When a gripper clamps a mould, its two long arms are pushed apart. Each arm gets two ties back to the cross beam, one above the other.

Lengths run from the beam's face, depths inward from the arm's inner face.
- Clamp force: up to 1,900 N outward on an arm, at length 425, shared by two ties.
- A stiffening rib stands behind the beam's face at depth 95.
- The tie meets a round tube of 18 whose side lies at depth 0.
- The mould fills the space from length 47 on, beyond depth 115.
- Joined by welding; whey and daily washing.
- 800 a year.

The tie works in tension, so a slim flat bar is enough. It starts at depth 95, straight over the rib, where the beam's face cannot dish. It lies along the tube from 355 to 400, close to the clamp, and so has 45 mm of weld.

About the foot of the arm's inner face, half the clamp force gives 950 x 425 = 404 N m. The tie's lever is 92 mm, so it pulls with 4.4 kN. I make it 6 thick and about 16 wide, which leaves 93 mm² square to the pull and 47 MPa. 304 stainless yields at 205.

Where the mould begins, the tie reaches to depth 92 and clears it by 23. The end on the tube tapers to 6, so the stiffness fades out and does not stop in one step. Foot, slope and toe are one laser-cut outline, with no bends.

CAD program (FreeCAD, mm):

```python
"""Arm strut. Ties an inner chord to the beam, so that the clamp doesn't spread the arms"""

import FreeCAD as App
import Part
from FreeCAD import Vector

STRUT_T, STRUT_W, STRUT_FOOT, STRUT_HEEL, STRUT_TOE = 6, 16, 95, 355, 400  # a strut's foot stands this far inside its arm, and it meets the chord from heel to toe

points = [
    Vector(0, STRUT_FOOT - STRUT_W / 2, 0),
    Vector(STRUT_HEEL, 0, 0),
    Vector(STRUT_TOE, 0, 0),
    Vector(STRUT_TOE, STRUT_T, 0),
    Vector(0, STRUT_FOOT + STRUT_W / 2, 0),
]
profile = Part.Face(Part.makePolygon(points + points[:1]))

result = profile.extrude(Vector(0, 0, STRUT_T))
Part.show(result)
```
